Six sprung trailing arms of a tracked robot each consist of two such plates, one on either side of a road wheel. 480 a year.

Positions from the wheel axle, y to the rear and z up:
- Pivot at (-90, 97): a dry flanged bush, 25 outside and 7.5 long, is pressed in. Its flange is 4.5 thick.
- Axle at (0, 0): an M12 bolt clamps the plate against the end of the axle sleeve.
- Spring strut at (135, -15): a journal of 15.85 turns in the plate.
- Between the sleeve's end and the frame there are 13 mm for plate, bush flange and 0.5 of play.
- The wheel pushes up with 2500 N in a 3 g jolt, shared by both plates. The strut leans 2 to 17° rearward.
- No grease; the arm gets very hot in a fire.

The room fixes the thickness: 13 less 4.5 for the flange and 0.5 of play leaves 8, which also holds the full length of the bush.

The outline wraps the three joints with radii of 25, 24 and 20. It is laser-cut from S355 plate, and only the bush and journal holes, 25 and 16, are reamed. The axle hole is a plain 12.5.

Strength isn't short when cold. The most upright strut takes 2500 x 90 / 229 = 980 N, or 490 per plate, and this bends the middle of the rear part with some 34 N m. So I cut a curved slot, 20 wide, and a window to save mass. About 13 stays beside the slot and 16 above and below the window. By estimate those strips see some 20 MPa, and I keep that reserve on purpose, because hot steel is weak.

The model, in build123d:

```python
"""Arm cheek. From the wheel axle, x runs to the rear and y up (the brief's y and z); z = 0 is the middle of the plate's thickness."""

import math
from functools import cache
from build123d import *

ARM_BORE = 25
SPIGOT_D = 16
BOLT_HOLE = 12.5
CHEEK_T = 8
ARM_PIVOT, ARM_EYE = (-90, 97), (135, -15)  # from the axle
ARM_SLOT, ARM_SLOT_W, ARM_SLOT_ENDS, ARM_WINDOW = 70, 20, (-48, -26), [(30, 44), (30, -10), (100, -16), (100, 8)]  # the slot curves about the pivot
DOWN = (Align.CENTER, Align.CENTER, Align.MAX)


def polar(radius, angle, centre=(0, 0)):
    return centre[0] + radius * math.cos(math.radians(angle)), centre[1] + radius * math.sin(math.radians(angle))


def heading(a, b):
    return math.degrees(math.atan2(b[1] - a[1], b[0] - a[0]))


def outline(*points, radius=0, bevel=False):
    """A face through corners (x, y) or (x, y, radius); with bevel the third number is a chamfer."""
    spots, runs = [Vector(p[0], p[1]) for p in points], []
    for k, p in enumerate(points):
        size, here = p[2] if len(p) > 2 else radius, spots[k]
        a, b = (spots[k - 1] - here).normalized(), (spots[(k + 1) % len(spots)] - here).normalized()
        half = math.radians(a.get_angle(b)) / 2
        back = size if bevel else size / math.tan(half)
        crown = [here + (a + b).normalized() * (size / math.sin(half) - size)] if size and not bevel else []
        runs.append([here + a * back, *crown, here + b * back] if size else [here])
    edges = []
    for run, following in zip(runs, runs[1:] + runs[:1]):
        if len(run) > 1:
            edges.append(Edge.make_three_point_arc(*run) if len(run) == 3 else Edge.make_line(*run))
        edges.append(Edge.make_line(run[-1], following[0]))
    face = Face(Wire(edges))
    return face if face.normal_at().Z > 0 else -face


def lobed(*eyes):
    """The outline that wraps round circles (x, y, radius), given anticlockwise."""
    ways = [heading(a, b) - math.degrees(math.acos((a[2] - b[2]) / math.dist(a[:2], b[:2]))) for a, b in zip(eyes, eyes[1:] + eyes[:1])]
    edges = []
    for k, (eye, following) in enumerate(zip(eyes, eyes[1:] + eyes[:1])):
        wrap = (ways[k] - ways[k - 1]) % 360
        edges.append(Edge.make_three_point_arc(*[polar(eye[2], ways[k - 1] + wrap * part, eye) for part in (0, 0.5, 1)]))
        edges.append(Edge.make_line(polar(eye[2], ways[k], eye), polar(following[2], ways[k], following)))
    return Face(Wire(edges))


def holes(spots, d, depth=None, on=Plane.XY):
    """Holes square to a plane: right through, or down from it to a depth."""
    with Locations(on), Locations(*spots):
        if depth:
            Cylinder(d / 2, depth, align=DOWN, mode=Mode.SUBTRACT)
        else:
            Hole(d / 2)


def cut(sketch, depth):
    extrude(sketch, depth, both=True, mode=Mode.SUBTRACT)


def arm_cheek(pivot, eye):
    with BuildPart() as part:
        extrude(lobed((*pivot, 25), (0, 0, 24), (*eye, 20)), CHEEK_T / 2, both=True)
        holes([pivot], ARM_BORE)
        holes([(0, 0)], BOLT_HOLE)
        holes([eye], SPIGOT_D)
    return part.part


@cache
def make_arm_cheek():
    start, end = ARM_SLOT_ENDS
    with BuildPart() as part:
        add(arm_cheek(ARM_PIVOT, ARM_EYE))
        with BuildSketch() as slot:
            SlotArc(Edge.make_three_point_arc(*[polar(ARM_SLOT, angle, ARM_PIVOT) for angle in (start, (start + end) / 2, end)]), ARM_SLOT_W)
        cut(slot.sketch, CHEEK_T)
        cut(outline(*ARM_WINDOW, radius=8), CHEEK_T)
    return part.part


result = make_arm_cheek()
```
